Paper dust must stay out of an optical encoder on the back of a 42 mm square motor, and this part covers it; Z = 0 is the motor's rear face, and the room ends at Z 32. The motor has a round pilot of 37 x 1 mm and two posts tapped M2.5, 10 mm high, at opposite corners of a 22 mm square; the encoder board reaches 35.6 mm across, and its parts end at Z 15.9. Ten thin wires rise to the top within 10 mm of width and Z 0 to 16, into a cable hood that sits on a plane 20.5 mm above the axis and is held there by two M1.6 screws, 3.4 mm into the plane, at x ±13, Z 16; 10,000 a year, case at about 90 °C.

A deep box at this heat and number is a die casting: A380, painted black, with 2 degrees of draft inside and 0.75 outside.

It is 20 mm long. The back wall is 2 mm thick, so the room ends at Z 18, about 2 mm behind the tallest part on the board. The opening is 37.3 mm square and drops over the round pilot with 0.15 mm each side.

Two tubes of 7 mm reach from the back wall to the posts at Z 10. The screws clamp metal on metal and cannot bend the back wall. Their heads sink 2.5 mm.

For the wires the top wall has a slot 10 mm wide and 16 mm long, open toward the motor, so the cover slides on after the motor's leads are plugged in. The top is milled flat at 20.5 mm for the hood, which closes the slot. The M1.6 threads use the full wall there, about 2.4 mm.

CAD program (build123d, mm):

```python
"""Encoder cover."""

from build123d import *

FRAME = 42.0
FRAME_CORNER = 3.8
M16 = 1.6
REAR_BELL_L = 10.0
OUTSIDE_DRAFT = 0.75
CORE_DRAFT = 3.0
CAST_FILLET = 0.8
COVER_PILOT_D = 37.0
STUD_H = 10.0
STUD_SQUARE = 22.0
HOOD_SEAT = 20.5  # milled flat on bell and cover, above the axis
COVER_L, COVER_EDGE = 20.0, 1.5
COVER_WALL, COVER_ROOM_CORNER, COVER_DRAFT = 2.0, 2.6, 2.0
COVER_ROOM_W = COVER_PILOT_D + 0.3
TUBE_D, TUBE_HOLE, COVER_SINK_D, COVER_SINK = 7.0, 2.9, 5.5, 2.5
CORE_SLOT_W, CORE_SLOT_L, CORE_SLOT_FLOOR = 10.0, 16.0, 17.0
HOOD_L = 28.5
HOOD_SCREW_X = 13.0
HOOD_SCREW_INSET = 2.5
HOOD_THREAD = 4.0


def square_of(side):
    return [(side / 2, side / 2), (-side / 2, side / 2), (-side / 2, -side / 2), (side / 2, -side / 2)]


STUD_SPOTS = square_of(STUD_SQUARE)
COVER_SPOTS = STUD_SPOTS[1::2]
COVER_HOOD_HOLE = HOOD_L - HOOD_SCREW_INSET - REAR_BELL_L


def cut_square(width, corner):
    """The frame's outline: a square with its corners cut at 45 degrees."""
    with BuildSketch() as sketch:
        Rectangle(width, width)
        chamfer(sketch.vertices(), corner)
    return sketch.sketch


def core_slot():
    """The way of the encoder's cores and the motor's leads through the cover's top wall, open toward Z = 0."""
    with BuildPart() as part:
        with BuildSketch():
            with Locations((0, CORE_SLOT_FLOOR)):
                Rectangle(CORE_SLOT_W, CORE_SLOT_W, align=(Align.CENTER, Align.MIN))
        extrude(amount=CORE_SLOT_L, taper=CORE_DRAFT)
        fillet(part.edges().filter_by(Axis.Y).group_by(Axis.Z)[-1], CAST_FILLET)
    return part.part


def encoder_cover_casting():
    """Z = 0 lies on the rear bell."""
    depth = COVER_L - COVER_WALL
    with BuildPart() as room:
        extrude(cut_square(COVER_ROOM_W, COVER_ROOM_CORNER), depth, taper=COVER_DRAFT)
        with BuildSketch(Plane.XY.offset(STUD_H)):  # screw tubes
            with Locations(*COVER_SPOTS):
                Circle(TUBE_D / 2)
        extrude(amount=depth, taper=-CORE_DRAFT, mode=Mode.SUBTRACT)
        fillet(room.edges().filter_by_position(Axis.Z, STUD_H + 1, COVER_L) + room.edges().filter_by_position(Axis.Z, 1, STUD_H - 0.5), CAST_FILLET)
    with BuildPart() as part:
        extrude(cut_square(FRAME, FRAME_CORNER), COVER_L, taper=OUTSIDE_DRAFT)
        fillet(part.edges().group_by(Axis.Z)[-1], COVER_EDGE)
        add(room.part, mode=Mode.SUBTRACT)
        with BuildSketch(Plane.XY.offset(COVER_L)):  # sinks for the screw heads
            with Locations(*COVER_SPOTS):
                Circle(COVER_SINK_D / 2)
        extrude(amount=-COVER_SINK, taper=CORE_DRAFT, mode=Mode.SUBTRACT)
        add(core_slot(), mode=Mode.SUBTRACT)
    return part.part


with BuildPart() as part:
    add(encoder_cover_casting())
    with Locations(*COVER_SPOTS):
        Hole(TUBE_HOLE / 2)
    with Locations((0, HOOD_SEAT)):
        Box(FRAME, FRAME, COVER_L, align=(Align.CENTER, Align.MIN, Align.MIN), mode=Mode.SUBTRACT)
    with Locations(*[Location((x, HOOD_SEAT, COVER_HOOD_HOLE), (-90, 0, 0)) for x in (-HOOD_SCREW_X, HOOD_SCREW_X)]):
        Hole(M16 / 2, HOOD_THREAD)

result = part.part
```
